- Outermost of three nested shafts in a robot's forearm. It takes the drive from a gear wheel near the elbow to the reducer that rolls the wrist.
- Distances run along the forearm from the elbow axis.
- Rear: the wheel's splined hub, from 357 to its mouth at 410. Front: the reducer's splined socket, from its mouth at 926 to 960.
- Both have involute splines of module 1.5 with 38 teeth and a pressure angle of 25 degrees, on a 57 mm bore. Their mouths are coned, to 62 mm across at the face.
- A shaft of 42 mm turns inside it at another speed.
- The forearm's bore narrows to 104 mm.
- Torque is up to 80 N m, in both directions, at about 1,400 rpm.
- Fitted blind: it is pushed in from the front, and the reducer then goes over its end.
- Yearly need: 300.

Torque hardly matters here. The thinnest place is the relief behind the splines, 53.15 mm outside and 47 mm inside, and 80 N m makes only 7 MPa there. Room and assembly set the sizes.

The 47 mm bore leaves 2.5 mm round the inner shaft. The body is 63 mm across, which gives shoulders above the splines and still leaves 20 mm to the forearm at its narrowest. I turn it in 42CrMo4 and hob the splines at both ends; the reliefs behind them let the hob run out.

The shoulders are 515 mm apart, and the two hub mouths 516. The shaft is therefore caught between them with 1 mm of float, and needs no circlip or screw. Overall it is 583 mm long.

Nobody sees the splines meet, so both tips carry a 2 mm cone that finds the hub. The front end of the bore is chamfered as well, to lead in the shafts that follow.

CAD program (FreeCAD, mm):

```python
"""Roll shaft."""

import math
import FreeCAD as App
import Part
from FreeCAD import Vector

HOB_RUN_OUT = 16
SPLINE_ANGLE, SPLINE_PLAY = 25, 0.04  # the play is a share of the module; the shop has no hob of 30 degrees
MODULE, COUNT = 1.5, 38
J4_FACE = 1034
ROLL_END = J4_FACE - 108  # the outer shaft's shoulder meets the reducer's input here
REAR_TIP, REAR_SHOULDER = 375, 410 + 0.5
FRONT_TIP, FRONT_SHOULDER = ROLL_END + 32, ROLL_END - 0.5
BORE, RADIUS, CONE = 23.5, 31.5, 2


def polar(radius, angle):
    return Vector(radius * math.cos(math.radians(angle)), radius * math.sin(math.radians(angle)), 0)


def flank(module, count, pressure, backlash):
    """(radius, half the tooth's angle) up one flank of an involute tooth."""
    pitch = module * count / 2
    base, root, tip = pitch * math.cos(math.radians(pressure)), pitch - 1.25 * module, pitch + 1.05 * module

    def involute(r):
        angle = math.acos(base / r)
        return math.tan(angle) - angle

    half = (math.pi * module / 2 - backlash) / (2 * pitch) + involute(pitch)
    radii = [root + (tip - root) * share for share in (0, 0.1, 0.3, 0.6, 1)]
    return [(r, half - involute(r)) for r in radii]


def spline(points):
    curve = Part.BSplineCurve()
    curve.interpolate(points)
    return curve.toShape()


def hobbed(start, end):
    """The gaps that the hob cuts; the first tooth points along +x."""
    side = flank(MODULE, COUNT, SPLINE_ANGLE, SPLINE_PLAY * MODULE)
    near = [polar(r, math.degrees(half)) for r, half in side]
    far = [polar(r, 360 / COUNT - math.degrees(half)) for r, half in side]
    bottom = polar(side[0][0], 180 / COUNT)
    top = polar(side[-1][0] + MODULE, 180 / COUNT)
    wire = Part.Wire([
        spline(near),
        Part.LineSegment(near[-1], top).toShape(),
        Part.LineSegment(top, far[-1]).toShape(),
        spline(far),
        Part.Arc(far[0], bottom, near[0]).toShape(),
    ])
    gap = Part.Face(wire).extrude(Vector(0, 0, end - start))
    gap.translate(Vector(0, 0, start))
    return [gap.rotated(Vector(0, 0, 0), Vector(0, 0, 1), i * 360 / COUNT) for i in range(COUNT)]


crest = MODULE * (COUNT + 1.9) / 2
relief = (MODULE * (COUNT - 2.5) - 0.1) / 2

# (radius, level), from tip to tip
profile = [
    (BORE, REAR_TIP),
    (crest - CONE, REAR_TIP),
    (crest, REAR_TIP + CONE),
    (crest, REAR_SHOULDER - HOB_RUN_OUT),
    (relief, REAR_SHOULDER - HOB_RUN_OUT),
    (relief, REAR_SHOULDER),
    (RADIUS, REAR_SHOULDER),
    (RADIUS, FRONT_SHOULDER),
    (relief, FRONT_SHOULDER),
    (relief, FRONT_SHOULDER + HOB_RUN_OUT),
    (crest, FRONT_SHOULDER + HOB_RUN_OUT),
    (crest, FRONT_TIP - CONE),
    (crest - CONE, FRONT_TIP),
    (BORE + CONE, FRONT_TIP),
    (BORE, FRONT_TIP - CONE),
]
points = [Vector(r, 0, z) for r, z in profile]
shaft = Part.Face(Part.makePolygon(points + points[:1])).revolve(Vector(0, 0, 0), Vector(0, 0, 1), 360)
shaft.rotate(Vector(0, 0, 0), Vector(0, 0, 1), 180 / COUNT)  # the seam falls in a gap, not on a tooth

# the hob runs out in the reliefs
gaps = hobbed(REAR_TIP, REAR_SHOULDER - HOB_RUN_OUT / 2) + hobbed(FRONT_TIP, FRONT_SHOULDER + HOB_RUN_OUT / 2)
result = shaft.cut(gaps)
Part.show(result)
```
